Please close the end of a row of five polyamide screw terminals on a DIN-rail module. The last terminal is open on one side, with a clamp at 125 V inside.

Points are y/z in mm on that open face, y forward from the screw axis, z up from the board.

- Row outline: -5.9/0, -5.9/28.74, -4.18/34.74, 4.18/34.74, 5.9/28.74, 5.9/18.38, 4.5/13.5, 4.5/0. Between its two feet, from y -4.5 to 3.5, the underside stands 0.5 off the board.
- Pegs, 1.2 long, five crushable corners on a 1.6 circle: ±3.35/30.84, ±4.7/25.74, -4.7/17, 2.9/15, -2.1/8.6, -2.1/1.8, 3/1.8.
- Front ribs: one at z 5.5 to 6.6, out to y 6, its lip turned down to z 5; one 2.9 x 1.2, centred 6/17.3, rising forward at 16°.

A second row slides onto the ribs from this end with 0.1 play. Its ungrooved end wall must stop 2.54 out from the open face. The board reaches 5.8 out. UL 94 V-0, -20 to +50 °C, 20,000 a year.

The open terminal needs a wall, and the second row needs a lead-in and a stop. One moulding does all three. I use V-0 polyamide like the row's, so both swell alike in damp air and the nine holes keep to their pegs.

The plate follows the row's outline and is 2.3 mm thick. Its holes are 1.4 mm across, so the pegs' corners, on a 1.6 mm circle, crush and grip without screws or glue. They are 1.4 mm deep, 0.2 more than the pegs, which lets the faces close. Behind them 0.9 mm remains, so the wall over the clamp is unbroken.

Both ribs run on through the plate and end 2.54 mm from the joint, 0.24 mm proud of it. The second row's end wall stops there. The ribs taper by 4°, which makes their tips about 0.18 mm smaller a side, so grooves with only 0.1 mm of play find them.

Outline, holes and ribs all run the same way, so the mould opens along the row without slides.

The part in FreeCAD (millimetres):

```python
"""Tall cover. As placed, forward (the brief's y) is -Y, Z is up from the board, and the joint lies at X = 2.24 with the plate toward +X."""

from math import cos, radians, sin, tan

import FreeCAD as App
import Part
from FreeCAD import Vector

DRAFT = 0.5
PLAY = 0.1  # a side, on mouldings
PITCH = 5.08
RISE = 15.24
ROW_STEP = 10.5
HALF, HEIGHT, SHOULDER, SLOPE = 5.9, 19.5, 13.5, 16
CROWN = HALF - (HEIGHT - SHOULDER) * tan(radians(SLOPE))
WAIST = ROW_STEP - HALF - PLAY
SLICE_WALL, COVER_T = 0.6, 2.3
POCKET = PITCH - SLICE_WALL
PEG_D = 1.4
PEG_L = 1.2
OPEN_SIDE = App.Placement(
    Vector(POCKET / 2, 0, 0),
    App.Rotation(Vector(0, -1, 0), Vector(0, 0, 1), Vector(-1, 0, 0), "ZXY"),
)


def both_sides(*points):
    return [*points, *[(-u, v) for u, v in reversed(points)]]


def outline(*corners):
    """A face through (u, v) corners; a corner given as (u, v, radius) is rounded."""
    points = [Vector(corner[0], corner[1], 0) for corner in corners]
    count = len(points)
    starts, ends, arcs = [], [], []
    for i, corner in enumerate(corners):
        point = points[i]
        start, end, arc = point, point, None
        if len(corner) == 3:
            radius = corner[2]
            back = (points[i - 1] - point).normalize()
            ahead = (points[(i + 1) % count] - point).normalize()
            half_angle = back.getAngle(ahead) / 2
            start = point + back * (radius / tan(half_angle))
            end = point + ahead * (radius / tan(half_angle))
            middle = point + (back + ahead).normalize() * (radius / sin(half_angle) - radius)
            arc = Part.Arc(start, middle, end).toShape()
        starts.append(start)
        ends.append(end)
        arcs.append(arc)
    edges = []
    for i in range(count):
        if arcs[i]:
            edges.append(arcs[i])
        edges.append(Part.LineSegment(ends[i], starts[(i + 1) % count]).toShape())
    return Part.Face(Part.Wire(edges))


def slot(u, v, length, width, angle):
    reach, r = (length - width) / 2, width / 2
    a, b = Vector(u + reach, v - r, 0), Vector(u + reach, v + r, 0)
    c, d = Vector(u - reach, v + r, 0), Vector(u - reach, v - r, 0)
    wire = Part.Wire([
        Part.Arc(a, Vector(u + reach + r, v, 0), b).toShape(),
        Part.LineSegment(b, c).toShape(),
        Part.Arc(c, Vector(u - reach - r, v, 0), d).toShape(),
        Part.LineSegment(d, a).toShape(),
    ])
    return Part.Face(wire.rotated(Vector(u, v, 0), Vector(0, 0, 1), angle))


def tapered(face, length, taper):
    """The face drawn out along -z, narrowing by the taper angle."""
    end = face.makeOffset2D(-length * tan(radians(taper)), join=2)
    end = end.translated(Vector(0, 0, -length))
    return Part.makeLoft([face.Wires[0], end.Wires[0]], True, True)


def peg_places(rise):
    upper = both_sides((3.35, rise + 15.6), (4.7, rise + 10.5))
    return upper + ([(-4.7, 17), (2.9, 15), (-2.1, 8.6), (-2.1, 1.8), (3, 1.8)] if rise else both_sides((4.7, 1.8)))


def row_section(rise):
    """The section of a terminal row, on two stand-off feet."""
    back = [(-CROWN, rise + HEIGHT, 0.3), (-HALF, rise + SHOULDER), (-HALF, 0)]
    front = [(WAIST, 0), (WAIST, SHOULDER), (HALF, SHOULDER + (HALF - WAIST) / tan(radians(SLOPE)))] if rise else [(HALF, 0)]
    middle = -0.5 if rise else 0.4
    gap = [(middle - 4, 0), (middle - 4, 0.5), (middle + 4, 0.5), (middle + 4, 0)]
    return outline(*back, *gap, *front, (HALF, rise + SHOULDER), (CROWN, rise + HEIGHT, 0.3))


def row_ribs():
    return [
        outline((3, 5.5), (5.2, 5.5), (5.4, 5), (6, 5), (6, 6.6, 0.5), (3, 6.6)),
        slot(6, 17.3, 2.9, 1.2, SLOPE),
    ]


rise = RISE

# drawn in XY with the open side up, then placed
cover = tapered(row_section(rise), COVER_T, DRAFT)
if rise:
    # the ribs' tapered ends lead the low row on, and stop its cover at the half pitch
    cover = cover.fuse([tapered(rib, PITCH / 2, 4) for rib in row_ribs()]).removeSplitter()

# peg holes
cover = cover.cut([
    Part.makeCylinder(PEG_D / 2, PEG_L + 2 * PLAY, Vector(u, v, 0), Vector(0, 0, -1))
    for u, v in peg_places(rise)
])

result = cover.transformed(OPEN_SIDE.toMatrix())
Part.show(result)
```
